On a rifle sight, this part gives a finer hole in good light and tips out of the way in poor light, by fingernail. Sizes are from the axis of its hinge pin, with the line of sight running forward.

The pin is a slit spring pin of 1 mm nominal size. The main hole, 2.4 mm across, is centred 3.3 mm above it, at the bottom of a round nest 4.4 mm wide whose floor lies 0.9 mm behind the pin. Under the nest is a notch 1.5 mm wide, with its floor 1.05 mm behind the pin, reaching from 3.35 mm below it to 2.15 mm above. The leaf tips forward by 115 degrees, and the notch's floor stops it.

The fine hole may be 1.4 mm at most. Recoil of 400 g throws the leaf forward; it must stay up by itself. Nothing may come loose in the field. 400 a year.

The leaf should be light, since recoil tries to tip it, and easy to catch with a nail. It is milled from free-cutting steel bar in two plain outlines, one from the front and one from the side, and then cut off.

The disc is 3 mm across and 1 mm thick. It covers the 2.4 mm hole with 0.3 mm to spare all round and sits well clear in the 4.4 mm nest. Its own hole is 1.2 mm, centred 3.3 mm above the pin.

The neck and tail are 1.4 mm wide, 0.05 mm clear of the notch on each side. The tail reaches 2.5 mm from the pin and points forward, 20 degrees up, where a nail finds it. Its 0.9 mm radius runs round the pin's eye.

The 1 mm eye grips the spring pin, and that friction holds the leaf. The disc weighs 0.047 g; at 400 g it pulls 0.18 N × 3.3 mm = 0.6 N mm. The grip must beat that with the neck added, which is to be tested.

CAD program (CadQuery, mm):

```python
"""Aperture leaf."""

import math

import cadquery as cq

RING_Z = 33.1
NEST_X = -0.1
NOTCH_W = 1.5
PIN_D = 1
PIN_X = 0.8
PIN_Z = 29.8
LEAF_D, LEAF_T, LEAF_Z, FINE_PEEP_D = 3, 1, RING_Z - PIN_Z, 1.2
TAIL_W, TAIL_R, TAIL_L, TAIL_RISE, TAIL_BLEND = NOTCH_W - 0.1, PIN_X - NEST_X, 1.6, 20, 0.8


def leaf_side():
    """Leaf and tail, seen along the pin."""
    rise = math.radians(TAIL_RISE)
    c, s = math.cos(rise), math.sin(rise)
    top = LEAF_Z + LEAF_D
    face_x = LEAF_T - TAIL_R
    corner_z = TAIL_R / c + face_x * math.tan(rise)
    return (
        cq.Workplane("XZ", origin=(0, LEAF_D, 0))
        .moveTo(-TAIL_R, top)
        .lineTo(face_x, top)
        .lineTo(face_x, corner_z)
        .lineTo(TAIL_L * c - TAIL_R * s, TAIL_L * s + TAIL_R * c)
        .tangentArcPoint((TAIL_L * c + TAIL_R * s, TAIL_L * s - TAIL_R * c), relative=False)
        .lineTo(TAIL_R * s, -TAIL_R * c)
        .tangentArcPoint((-TAIL_R, 0), relative=False)
        .close()
        .extrude(2 * LEAF_D)
        .edges(cq.selectors.NearestToPointSelector((face_x, 0, corner_z)))
        .fillet(TAIL_BLEND)
    )


def leaf_front():
    """Leaf and tail, seen along the line of sight."""
    neck_z = LEAF_Z - math.sqrt((LEAF_D / 2) ** 2 - (TAIL_W / 2) ** 2)
    return (
        cq.Workplane("YZ", origin=(-LEAF_D, 0, 0))
        .moveTo(-TAIL_W / 2, -2 * TAIL_R)
        .lineTo(TAIL_W / 2, -2 * TAIL_R)
        .lineTo(TAIL_W / 2, neck_z)
        .threePointArc((0, LEAF_Z + LEAF_D / 2), (-TAIL_W / 2, neck_z))
        .close()
        .extrude(2 * LEAF_D)
        .edges(
            cq.selectors.NearestToPointSelector((0, TAIL_W / 2, neck_z))
            + cq.selectors.NearestToPointSelector((0, -TAIL_W / 2, neck_z))
        )
        .fillet(TAIL_BLEND)
    )


peep = (
    cq.Workplane("YZ", origin=(-LEAF_D, 0, LEAF_Z))
    .circle(FINE_PEEP_D / 2)
    .extrude(2 * LEAF_D)
)
pin_hole = cq.Workplane("XZ", origin=(0, LEAF_D, 0)).circle(PIN_D / 2).extrude(2 * LEAF_D)

result = leaf_side().intersect(leaf_front()).cut(peep).cut(pin_hole)
```
